Design the cap that closes the back of a robot's wrist joint. Operators work beside it, so its outer end must be rounded by at least 8 mm.

Use the joint axis as z, positive toward the output. The housing's rim is 76 across and 3.4 wide, and slopes by 20°: z = -27 - 0.364x. A gasket, 1.3 thick when squeezed, lies on it. Three M3 standoffs end at z = -48.6, 28.5 from the axis, at 60, -60 and 180°. Electronics fill the space inside out to 33 from the axis.

Heads of the screws must not stand out. The cap sees flux smoke and isopropanol, and must keep splashes off the electronics. Make it removable with a straight screwdriver. Annual quantity: 600.

The rounded end and the screws compete for the same place. The cap is 75.6 across at the rim and its end is rounded by 9, so the flat part stops about 28.5 from the axis, right where the screws are. A round pocket there would still have a whole wall, 2.8 high on the outer side and 3.8 thick at its foot, but with the cap's end up isopropanol would stand in it, over the screw. Each pocket is therefore a 6.6 mm slot that runs out through the edge and lets it drain.

The slots' floors are 2 thick and rest on the standoffs. The flat end lies at z = -54, so the slots are 3.4 deep and hide the button heads, yet a straight driver reaches them.

The cap is moulded in polypropylene, which resists isopropanol. 600 a year suit a two-part mould; walls of 2 mm, and 1.5 round the slots, have 0.7° of draft and release along the axis.

The open edge follows the 20° rim. A bead round it, 3.4 high, covers the gasket and starts 0.3 behind the rim.

The model, in FreeCAD:

```python
"""Wrist cap."""

import math
import FreeCAD as App
import Part
from FreeCAD import Vector

RIM_SLANT = 20
CAP_WALL = 2
CAP_DRAFT = 0.7
CAP_BEAD = 1.4
CAP_POCKET = 6.6
GASKET_FITTED = 1.3
BEAD_GAP, BEAD_H = 0.3, 3.4  # the bead hides the gasket, and stops short of the machined rim, so that the cast outside never meets it
BOARD_T = 1.6
STANDOFF = 20
WIRE_PLATE_T = 1.5
D, RIM, WALL_BACK = 76, -27, -9.5
POST_R, POSTS = 28.5, (60, -60, 180)
TOP, EDGE, NOTCH = -54, 9, 12
STANDOFFS = [(10, 6)] * 3
CLEAR = {3: 3.4}
RISE = Vector(0, 0, 1)


def polar(r, angle, z=0):
    return Vector(r * math.cos(math.radians(angle)), r * math.sin(math.radians(angle)), z)


def rim_space(height, behind=0):
    """The space on the output side of a housing's slanted rear rim, or of a plane so far behind it."""
    space = Part.makeBox(300, 300, 200, Vector(-150, -150, -behind))
    space.Placement = App.Placement(Vector(0, 0, height), App.Rotation(Vector(0, 1, 0), RIM_SLANT))
    return space


def drafted(r, at, low, high):
    """A cone with the caps' draft, of radius r at one height; it widens toward the output."""
    slope = math.tan(math.radians(CAP_DRAFT))
    return Part.makeCone(r + (low - at) * slope, r + (high - at) * slope, high - low, Vector(0, 0, low))


def cap_dome(inset):
    low = TOP + inset
    dome = drafted(D / 2 - 0.2 - inset, RIM, low, 5)
    return dome.makeFillet(EDGE - inset, [e for e in dome.Edges if e.BoundBox.ZMax < low + 0.1])


def board_top():
    return WALL_BACK - STANDOFF - BOARD_T


def cap_seats():
    """The tops of the standoffs that a cap is screwed to."""
    return [polar(POST_R, a, board_top() - sum(tiers) - (len(tiers) - 1) * WIRE_PLATE_T) for a, tiers in zip(POSTS, STANDOFFS)]


def cap_pockets(d, behind):
    """Drafted pockets from each seat backward; those of a wrist cap run out through its edge."""
    depth = 40
    r = d / 2
    wide = r + depth * math.tan(math.radians(CAP_DRAFT))
    pockets = []
    for angle, seat in zip(POSTS, cap_seats()):
        # round inner end, then straight flanks outward along x
        end = Part.makeCone(wide, r, depth, Vector(0, 0, -depth), RISE, 180)
        end.rotate(Vector(0, 0, 0), RISE, 90)
        section = [Vector(0, -wide, -depth), Vector(0, wide, -depth), Vector(0, r, 0), Vector(0, -r, 0)]
        flanks = Part.Face(Part.makePolygon(section + section[:1])).extrude(Vector(NOTCH, 0, 0))
        pocket = end.fuse(flanks).removeSplitter()
        place = App.Placement(seat - Vector(0, 0, behind), App.Rotation(RISE, angle))
        pockets.append(pocket.transformed(place.toMatrix()))
    return pockets


def cap_skin():
    """A cap as a solid body, with the bead at its rim and the pockets of its screws."""
    bead = drafted(D / 2 + CAP_BEAD + 0.3, RIM, -80, 5).common(rim_space(RIM, BEAD_GAP + BEAD_H))
    skin = bead.fuse(cap_dome(0)).removeSplitter()
    skin = skin.cut(rim_space(RIM, BEAD_GAP))
    return skin.cut(cap_pockets(CAP_POCKET, CAP_WALL)).removeSplitter()


def cap_room():
    room = drafted(D / 2 + 0.5, RIM, -80, 5).common(rim_space(RIM, GASKET_FITTED))
    room = room.fuse(cap_dome(CAP_WALL)).removeSplitter()
    room = room.cut(cap_pockets(CAP_POCKET + 3, 0))
    holes = [Part.makeCylinder(CLEAR[3] / 2, CAP_WALL, seat - Vector(0, 0, CAP_WALL)) for seat in cap_seats()]
    return room.multiFuse(holes).removeSplitter()


result = cap_skin().cut(cap_room()).removeSplitter()
Part.show(result)
```
